A ground robot's steering gear is a toothed steel segment that swings in and out of a greased plastic case through an open mouth. We need something on that mouth to clean the segment as it enters. In section, with radius from the steering axis and height from the joint's centre, the mouth's outline runs from 104 to 129 mm in radius and 63 to 93 mm in height. The segment fills it from the inside out to 123 mm at the tooth tips, and from 70 to 85 mm in height. Past 11° of steering to one side, out of 35°, the segment's end is right inside the case and the mouth stands empty. The segment's rim moves at up to 43 mm/s through mud, dust and rain. One per robot, 100 a year.

It has to follow the tooth tips and both faces lightly, without scoring them or needing exact alignment. Felt does that. Soaked in oil, it also leaves a film on the steel and holds back fine dust.

It is a flat C, cut from 6 mm sheet and glued to the mouth. The outside is 25 x 30 mm, the same as the case's end, so all of the rim serves as glue area. The slot is 18.5 x 14 mm and the segment's section 19 x 15 mm, which squeezes the felt by 0.5 mm on each face and at the tips, and still adds little drag. In a slot of exactly the segment's section the felt can't follow the steel: 0.5 mm of misalignment opens a gap of 0.5 mm on one face.

The slot leaves 7.5 mm of felt below it, 8.5 mm above and 6.5 mm beyond the tips' side. The inner side stays open, because the segment's body passes there.

The felt doesn't reach into the spaces between the teeth, which are 6.75 mm deep, so mud in them rides in to the gears. The case's designer is asked for a nylon strip brush just outside the felt, 15 mm high and 5 mm thick. Held at 129 mm radius, it clears the felt's edge, and bristles 13 mm long reach in to 116 mm, the bottom of the spaces.

While the segment's end is inside the case, the slot is open to dust and rain. The end then comes back out through the felt, and stands 0.5 mm proud of the slot on each face and at the tips. Its edges need a 1 mm chamfer, or they could catch the felt and pull it off its glue; the segment's designer is asked for it. The model still has only the felt, without the brush or this chamfer.

CAD program (CadQuery, mm):

```python
"""Sector wiper. Felt on the mouth of the gear case: it brushes the sector's faces and tips on their way in.

x is the radius from the steering axis, y the height from the joint's centre, and z points out of the mouth, from the glued face.
"""

import cadquery as cq

YOKE_T = 12
ARM_Z = 58
FORK_Z = 93
MODULE = 3
SECTOR_TEETH = 80
SECTOR_T = 15
CASE_IN = 104
CASE_WALL = 3
WIPER_T = 6
SQUEEZE = 0.5  # of the felt, on each face of the sector and at the tips

CASE_OUT = MODULE * (SECTOR_TEETH + 2) / 2 + 3
SECTOR_Z = (ARM_Z + YOKE_T, ARM_Z + YOKE_T + SECTOR_T)
CASE_FLOOR = SECTOR_Z[0] - 4 - CASE_WALL

(low, high), tip = SECTOR_Z, MODULE * (SECTOR_TEETH + 2) / 2

result = (
    cq.Workplane("XY")
    .moveTo(CASE_IN, CASE_FLOOR)
    .lineTo(CASE_OUT + CASE_WALL, CASE_FLOOR)
    .lineTo(CASE_OUT + CASE_WALL, FORK_Z)
    .lineTo(CASE_IN, FORK_Z)
    .lineTo(CASE_IN, high - SQUEEZE)
    .lineTo(tip - SQUEEZE, high - SQUEEZE)
    .lineTo(tip - SQUEEZE, low + SQUEEZE)
    .lineTo(CASE_IN, low + SQUEEZE)
    .close()
    .extrude(WIPER_T)
)
```
